Each track roller of a crawler saw turns on two 6204 ball bearings, on a fixed axle of 19.98 mm. Shoulders in the roller hold the outer rings 52 mm apart, face to face. This part keeps the inner rings at the same distance when an M10 bolt in the axle's end clamps the stack with up to 25 kN. The inner rings are 28.6 mm across at their faces. The roller's bore between the bearings is 40 mm and turns round the part, which stands still behind the shaft seals. With four rollers in a machine, 800 are needed a year.

Length is what matters here. If the part were short, the bolt would draw the inner rings together and load the balls sideways, so it is faced to 52 mm to match the shoulders.

Its outside is 27 mm, which keeps it on the inner rings' 28.6 mm faces and clear of the bearing seals. The bore of 20.4 mm slides over the axle without locating on it. With 0.4 mm chamfers, the end faces keep 186 mm². The inner rings' own corners take up to 1.5 mm at the bore, so ring and spacer touch only from 23 to 26.2 mm across, on 124 mm², and 25 kN presses them with 202 MPa. Mild steel S235, which yields at 235 MPa, carries that. Precision tube is already close to both diameters, so a lathe only has to skim, face and chamfer it. A zinc coat keeps it from rusting on the shelf.

The model, in OpenSCAD:

```openscad
// Roller spacer.

$fn = 96;

roller_span = 52;

spacer_bore = 20.4;
spacer_d = 27;
edge = 0.4;

// The half section (r, z) of a sleeve with chamfered ends.
module sleeve_section(bore, outside, length, edge = 0.4) {
    a = bore / 2;
    b = outside / 2;
    polygon([
        [a, edge], [a + edge, 0], [b - edge, 0], [b, edge],
        [b, length - edge], [b - edge, length], [a + edge, length], [a, length - edge]
    ]);
}

rotate_extrude()
    sleeve_section(spacer_bore, spacer_d, roller_span, edge);
```
